Inside a palm-sized gearmotor, one gear has to turn the drive through 90 degrees and pass it on. Heights are along its fixed 2 mm steel pin, from the level of the motor's axis, which crosses the pin.

1. Input: a 9-tooth pinion of module 0.5 and, like all the gears here, a pressure angle of 20 degrees, 5.8 mm over its tips, lying 3.7 to 8.7 mm from the pin. Reduce 2.67 to 1.
2. Output: a 36-tooth spur gear of module 0.5, shifted -0.3, on an axis 12 mm away, between -6.5 and -4.8 mm. Reduce 3 to 1.
3. Above that spur gear, the same axis carries a neck up to 8 mm across.
4. A thrust face lies at -6.85 mm. The next gear on the pin starts at +0.1 mm.
5. Speed is 3,600 rpm, and stall torque 15 mN m.

The gear runs greased in a closed case. We need 20,000 a year.

The two reductions set the teeth: 24 on the face and 12 on the spur pinion. Both are one acetal moulding, so no joint has to carry torque between them.

The face teeth stand on a disc 14.1 mm across, which leaves about 1 mm to the neighbour's neck. They are 1.15 mm high and grow more pointed toward the rim, from 0.40 to 0.12 mm at the tip, as meshing with a cylindrical pinion demands. At a radius r this pinion needs flanks that lean by arccos(6 cos 20 / r), which is 19 degrees at the inner end and 36 at the rim. Flanks of 9 and 17 degrees would touch it near their tips only and run unevenly. So each tooth runs through five sections, whose straight flanks follow the surface that the turning pinion sweeps within 0.01 mm. The root lies 0.1 mm under the pinion's tips; 0.04 mm deeper, the flanks of neighbouring teeth would meet at the rim. The pinion's teeth are thinned by 0.04 mm, and the tooth force settles the gear 0.05 mm lower, on its thrust face, so the backlash is at least 0.04 + 2 x 0.05 x tan 19 = 0.07 mm. The disc's back is at -4.15 mm, 0.65 mm over the spur gear.

The 12-tooth pinion below is 2.65 mm long, so it covers the 1.7 mm mating face wherever the gear floats. At stall its teeth carry 15 / 3 = 5 N. With a Lewis form factor of 0.25 that bends them to 5 / (1.7 x 0.5 x 0.25) = 24 MPa, and acetal yields at about 60.

A 4.2 mm hub rises to the motor's axis and spaces the next gear. It clears the motor's pinion by 1.6 mm. The bore is 2.1 mm, free on the pin. The mould feeds the disc's rim, which touches nothing.

The part in CadQuery (millimetres):

```python
"""Crown gear. Turns the drive through 90 degrees. Its teeth grow more pointed toward the rim, as a face gear's do."""

import math
import cadquery as cq

ROOT_R = 0.4
LEAD = 0.3  # the lead-in chamfer of the bore
GEAR_BORE = 2.1
GEAR_HUB_D = 4.2
MODULE, PRESSURE_ANGLE, SHIFT, BACKLASH, ROOT_ROUND = 0.5, 20, 0.3, 0.08, 0.15
PINION_TEETH, CROWN_TEETH = 9, 24
STAGES = [(12, 36), (12, 36), (16, 32)]  # 48 to 1 with the crown stage
CROWN_Z, CROWN_RING = (-6.8, -4.15, -3, -1.85, 0), (5.95, 7.05)  # pinion's end, disc's back, tooth root, tooth tip, hub's end


def polar(r, degrees):
    return r * math.cos(math.radians(degrees)), r * math.sin(math.radians(degrees))


def toothed(teeth, shift, z0, z1, turn=0):
    """A spur gear, with a tooth on +x, then turned by that share of a pitch."""
    pitch = MODULE * teeth / 2
    base = pitch * math.cos(math.radians(PRESSURE_ANGLE))
    tip, root = pitch + MODULE * (1 + shift), pitch - MODULE * (1.25 - shift)
    thickness = MODULE * (math.pi / 2 + 2 * shift * math.tan(math.radians(PRESSURE_ANGLE))) - BACKLASH / 2

    def unwound(r):
        return math.degrees(math.tan(math.acos(base / r)) - math.acos(base / r))

    def half(r):
        return math.degrees(thickness / 2 / pitch) + unwound(pitch) - unwound(max(r, base))

    foot = root + ROOT_ROUND
    mid = (max(foot, base) + tip) / 2 - 0.1
    outline = cq.Workplane("XY", origin=(0, 0, z0)).moveTo(*polar(foot, 360 / teeth * turn - half(foot)))
    for k in range(teeth):
        middle = 360 / teeth * (k + turn)
        outline = (
            outline.threePointArc(polar(mid, middle - half(mid)), polar(tip, middle - half(tip)))
            .lineTo(*polar(tip, middle + half(tip)))
            .threePointArc(polar(mid, middle + half(mid)), polar(foot, middle + half(foot)))
            .tangentArcPoint(polar(foot, middle + 360 / teeth - half(foot)), relative=False)
        )
    return outline.close().extrude(z1 - z0)


def crown_flanks(radius):
    """A face tooth's section: at each radius the motor's pinion meshes as with a rack, whose flanks lean more toward the rim."""
    angle, roll = math.radians(PRESSURE_ANGLE), radius * PINION_TEETH / CROWN_TEETH  # the pinion's radius that rolls on the gear here
    lean = math.acos(MODULE * PINION_TEETH / 2 * math.cos(angle) / roll)
    half = roll * ((math.pi / 2 - 2 * SHIFT * math.tan(angle)) / PINION_TEETH + math.tan(lean) - lean - math.tan(angle) + angle)  # half the tooth's width at that height
    foot, tip = [(half - (z + roll) * math.tan(lean), z) for z in (CROWN_Z[2] - 0.02, CROWN_Z[3])]
    points = [(-foot[0], foot[1]), foot, tip, (-tip[0], tip[1])]
    return cq.Wire.makePolygon([cq.Vector(radius, y, z) for y, z in points], close=True)


end, back, root, _, hub = CROWN_Z
tooth = cq.Workplane(
    obj=cq.Solid.makeLoft([crown_flanks(CROWN_RING[0] + k * (CROWN_RING[1] - 0.1 - CROWN_RING[0]) / 4) for k in range(5)])
)

part = (
    cq.Workplane("XY", origin=(0, 0, back))
    .circle(CROWN_RING[1])
    .extrude(root - back)
    .union(cq.Workplane("XY", origin=(0, 0, root)).circle(GEAR_HUB_D / 2).extrude(hub - root))
    .edges(cq.selectors.BoxSelector((-GEAR_HUB_D, -GEAR_HUB_D, root - 0.1), (GEAR_HUB_D, GEAR_HUB_D, root + 0.1), boundingbox=True))
    .fillet(ROOT_R)
    .union(toothed(STAGES[0][0], SHIFT, end, back, 0.5))
)
for k in range(CROWN_TEETH):
    part = part.union(tooth.rotate((0, 0, 0), (0, 0, 1), 360 / CROWN_TEETH * (k + 0.5)))

bore = (
    cq.Workplane("XZ")
    .polyline([
        (0, end),
        (GEAR_BORE / 2 + LEAD, end),
        (GEAR_BORE / 2, end + LEAD),
        (GEAR_BORE / 2, hub),
        (0, hub),
    ])
    .close()
    .revolve(360, (0, 0, 0), (0, 1, 0))
)

result = part.cut(bore)
```
